- Two of these per stage reach under the guide's wings, where an air film holds the carriage down. 400 a year, preferably one part for both sides.
- Datum: the inner lower edge of the side plate, at mid-length; y inward, z up.
- Side plate: aluminium, 185 mm long, 17 mm thick, lower face at z 0.
- Wing: underside 11 µm above z 0, ground to y 23.5. The guide's foot stands at y 25.5, the granite at z −17.
- Film: about 4,000 mm², fed by six orifice inserts, 4 mm across and 3.5 mm long, at 30 mm pitch. The side film must vent separately.
- Air, 5 bar: on the near side it comes down the side plate at x −70, y −6.5. On the far side an M5 fitting for the host's tube enters the outer face, and air goes up.
- A light cover fixes to the near one's outer face, at x −87.5 and −47.5, z −6.
- Load: at most the supply pressure over the film.
- 20 ± 2 °C, no lubricant.

The keeper is a shelf that must stay flat to a few microns while air pushes it down.

- **One top plane.** Seat and bearing face are ground and lapped together, so the keeper adds no step between the side plate's lower face and the film.
- **185 × 41 × 12 mm.** It reaches 24 mm inward, 1.5 mm short of the foot. Full supply pressure would give 0.5 MPa × 22 × 185 mm = 2.0 kN and bend the tip about 2 µm. At 8 mm thick it would be 7 µm, most of the film.
- **Nine M4 screws from below,** each taking at most about 790 N as the shelf pries on its outer edge.
- **A groove, 3 × 1 mm,** vents the corner between side film and lower film.
- **Straight drillings.** One lengthwise gallery feeds the orifices. A cross drilling with an M5 mouth meets both it and the O-ring port. Turned half round, the same part serves the far side with the fitting; on the near side a plug closes the mouth.
- **6061-T6,** milled, gun-drilled and hard anodised, expands with the side plate.

The model, in CadQuery:

```python
"""Keeper."""

import cadquery as cq

# ISO threads and the holes that take their ISO 4762 screws
M2_5_D, M2_5_PITCH = 2.5, 0.45
M4_CLEARANCE, M4_COUNTERBORE = 4.5, 8
M5_D, M5_PITCH = 5, 0.8
CARRIAGE_L = 185
EXHAUST_W, EXHAUST_DEPTH = 3, 1  # one groove vents the corner between side film and lower film
SIDE_T = 17
SIDE_COLUMNS = 9
SIDE_PITCH = 20
KEEPER_T = 12  # the keepers run the carriage's full length
KEEPER_REACH = 24
ORIFICES = 6
ORIFICE_PITCH = 30
SEAT_D = 4
SEAT_DEPTH = 4.5
GALLERY_D = 4.2
GALLERY_L = 172
GALLERY_DEPTH = 6.5
RISER_X = 70
PORT_DEPTH = 8
RING_BORE, RING_CORD, RING_SEAT = 5, 1.5, 1.15
COVER_SCREW_X = (-87.5, -47.5)
COVER_THREAD_L = 6

# Faces that are drilled
top = cq.Workplane("XY")
end = cq.Workplane("YZ", origin=(CARRIAGE_L / 2, KEEPER_REACH / 2, -GALLERY_DEPTH))
near = cq.Workplane("XZ", origin=(0, -SIDE_T, 0))
bottom = cq.Workplane(cq.Plane((0, -SIDE_T / 2, -KEEPER_T), (1, 0, 0), (0, 0, -1)))

keeper = (
    cq.Workplane("XY", origin=(0, (KEEPER_REACH - SIDE_T) / 2, -KEEPER_T))
    .box(CARRIAGE_L, SIDE_T + KEEPER_REACH, KEEPER_T, centered=(True, True, False))
)

# exhaust
keeper = keeper.cut(
    cq.Workplane("XY").box(CARRIAGE_L + 20, EXHAUST_W, 2 * EXHAUST_DEPTH)
)

# insert seats
keeper = (
    keeper.copyWorkplane(top)
    .center(0, KEEPER_REACH / 2)
    .rarray(ORIFICE_PITCH, 1, ORIFICES, 1)
    .cboreHole(SEAT_D - 0.1, SEAT_D, SEAT_DEPTH, GALLERY_DEPTH)
)

# gallery
keeper = (
    keeper.copyWorkplane(end)
    .pushPoints([(0, 0)])
    .cboreHole(M5_D - M5_PITCH, M5_D, PORT_DEPTH, GALLERY_L)
)

# air port
keeper = (
    keeper.copyWorkplane(near)
    .pushPoints([(-RISER_X, -GALLERY_DEPTH)])
    .cboreHole(M5_D - M5_PITCH, M5_D, PORT_DEPTH - 0.5, SIDE_T + KEEPER_REACH / 2)  # M5 pneumatic port
)

# O-ring port
keeper = (
    keeper.copyWorkplane(top)
    .pushPoints([(-RISER_X, -GALLERY_DEPTH)])
    .cboreHole(GALLERY_D, RING_BORE + 2 * RING_CORD, RING_SEAT, GALLERY_DEPTH)
)

# screws
keeper = (
    keeper.copyWorkplane(bottom)
    .rarray(SIDE_PITCH, 1, SIDE_COLUMNS, 1)
    .cboreHole(M4_CLEARANCE, M4_COUNTERBORE, 4.3)
)

# cover
keeper = (
    keeper.copyWorkplane(near)
    .pushPoints([(x, -KEEPER_T / 2) for x in COVER_SCREW_X])
    .cboreHole(M2_5_D - M2_5_PITCH, M2_5_D, COVER_THREAD_L, COVER_THREAD_L + 3 * M2_5_PITCH)
)

result = keeper
```
